Two of these rollers pull the cloth curtains of a camera's shutter across the film. Each holds a long torsion spring and winds its curtain up in about two turns.

Heights are from the chamber's floor; the ceiling is at 45 mm.
- Axle: a fixed pin 2.02 mm across, right through.
- Lower end: a fixed plug 4.3 mm across, from the floor to 5 mm. It anchors the spring.
- Spring: 3.65 mm outside, reaching up to 41 mm. Its upper tang is 0.25 mm wire, 2 mm long, parallel to the axle at a radius of 1.7 mm.
- Curtain: glued on, from 3.5 to 43.5 mm at its widest, 0.2 mm thick, up to three layers.
- The other roller's axis is 7.9 mm away.
- The chamber's front wall is 3.8 mm from one roller's axis. The other roller has a guide roller beside it, 3.2 mm across and bare on this side, with its axis 5.4 mm away; the second curtain runs past the same roller, 3.85 mm from its axis.
- Pull: 0.3 to 0.5 N; fast starts, so low inertia.
- 300 a year.

Low inertia asks for a small, hollow, light roller. With three layers of cloth on each, two rollers 7.9 mm apart could be at most 6.7 mm across. The front wall and the guide roller allow less: 3.8 mm, less 0.6 mm of cloth, is a radius of 3.2 mm, or 6.4 mm across. I take 6 mm, which leaves 0.7 mm between the full rolls, but only 0.2 mm to the wall and to the guide roller.

The material is aluminium 7075-T6 bar, drilled from both ends and anodised black. The main bore is 4.4 mm, to run on the plug and hold the spring, and leaves a wall of 0.8 mm. It stops at 41 mm. The last 3 mm have a 2.1 mm bore that runs on the axle, so each end has its own bearing.

A 0.5 mm hole through that end, 1.7 mm off the axis, takes the spring's tang without any clamp. The roller is 44 mm long, enough for the widest curtain, with 1 mm left under the ceiling.

The model, in CadQuery:

```python
"""Spring roller. The chamber's floor, from which the brief measures heights, lies at z = 9."""

import cadquery as cq

FLOOR_Z = 9
ROLLER_R = 3

ROLLER_SPRING_Z, ROLLER_TOP = (14, 50), 53
# (radius, z) points of the turned outline, with a 0.5 chamfer at the foot
SPRING_ROLLER = [
    (2.2, FLOOR_Z),
    (ROLLER_R - 0.5, FLOOR_Z),
    (ROLLER_R, FLOOR_Z + 0.5),
    (ROLLER_R, ROLLER_TOP),
    (1.05, ROLLER_TOP),
    (1.05, ROLLER_SPRING_Z[1]),
    (2.2, ROLLER_SPRING_Z[1]),
]
ROLLER_COIL_R = 1.7

roller = (
    cq.Workplane("XZ")
    .polyline(SPRING_ROLLER)
    .close()
    .revolve(360, (0, 0, 0), (0, 1, 0))
)
spring_hole = (
    cq.Workplane("XY", origin=(0, 0, ROLLER_SPRING_Z[1]))
    .center(ROLLER_COIL_R, 0)
    .circle(0.25)
    .extrude(4)
)

result = roller.cut(spring_hole)
```
